The floor of a covered belt tray is a soft suede sheet, 0.5 mm thick. It is too limp to be placed neatly at the bottom of a 100 mm deep box, so it needs a carrier.

- The pad is lowered through the tray's opening, 290 x 170 mm between the cover's turned-in edges, and glued to a flat board.
- Wall liners 2 mm thick are fitted afterwards and stand on the pad's border. Their visible faces are 286 x 166 mm apart.
- The pad's cut edges must be hidden all round, without folding.
- It carries 17 N of belts and partitions that are glued on top.
- Dry rooms, 2,000 trays a year, one carrier each.

The board below takes all the load, so the carrier only has to keep the suede flat and to size while it goes in. Card of 0.5 mm does that.

Its size lies between two limits. It must pass the 290 x 170 mm opening, and it must reach under the liners, whose faces are 286 x 166 mm apart. At 289.2 x 169.2 mm it has 0.4 mm of play a side on the way in and still runs 1.6 mm under each liner. The liners cover the cut edges, so nothing needs to be folded round them, and the pad has no thick border.

It is a plain rectangle, cut on a steel-rule die. The suede can be cut to the same outline on the same die, and the two are pasted together before they go in.

The part in CadQuery (millimetres):

```python
"""Floor card."""

import cadquery as cq

LENGTH = 300
DEPTH = 180
WALL = 4  # MDF inside the walls
THIN_CARD = 0.5  # card on and under the base
SKIN = 0.5  # leather and suede
PAD_PLAY = 0.8  # liners and floor pad are this much shorter than their room
BOX_LENGTH, BOX_DEPTH = LENGTH - 2 * SKIN, DEPTH - 2 * SKIN
OPEN_LENGTH, OPEN_DEPTH = BOX_LENGTH - 2 * (WALL + SKIN), BOX_DEPTH - 2 * (WALL + SKIN)  # between the turn-ins

result = cq.Workplane("XY").box(
    OPEN_LENGTH - PAD_PLAY, OPEN_DEPTH - PAD_PLAY, THIN_CARD, centered=(True, True, False)
)
```
